A pump drive's front needs a skin that keeps splashes out of the keypad and lets the user press keys and read digits through it. It goes in a recess 74.6 x 90.6 mm and 0.3 mm deep, with 4 mm corners, and must not stand above the front. Below it are four 13 mm holes, each with a key plunger 3.5 mm across in the middle. The plungers end 0.05 mm below the recess floor and travel 0.25 mm at 1.6 N. A clear display lens, 57.5 x 26 mm, and two lamp holes of 4 mm lie under the same skin; the lens is flush with the floor and has nothing else to hold it. Volume: 20,000 a year.

One unbroken sheet does the sealing, so there are no holes for keys, lamps or display. Clear PET film lets the light through and bends often without cracking. It is die-cut from self-adhesive stock, and the adhesive also holds the lens.

At 0.15 mm thick the film ends 0.15 mm below the front, where its edge is hard to catch. A press pushes it down 0.3 mm across the 4.75 mm between plunger and hole edge. That stretches it by about ½ × (0.3 / 4.75)² = 0.2%, so it springs back.

The outline is 74 x 90 mm with 4 mm corners. This leaves 0.3 mm all round for placing it by hand.

The part in CadQuery (millimetres):

```python
"""Overlay."""

import cadquery as cq

OVERLAY_W = 74
OVERLAY_L = 90
OVERLAY_R = 4
OVERLAY_T = 0.15

result = (
    cq.Workplane("XY")
    .rect(OVERLAY_W, OVERLAY_L)
    .extrude(OVERLAY_T)
    .edges("|Z")
    .fillet(OVERLAY_R)
)
```
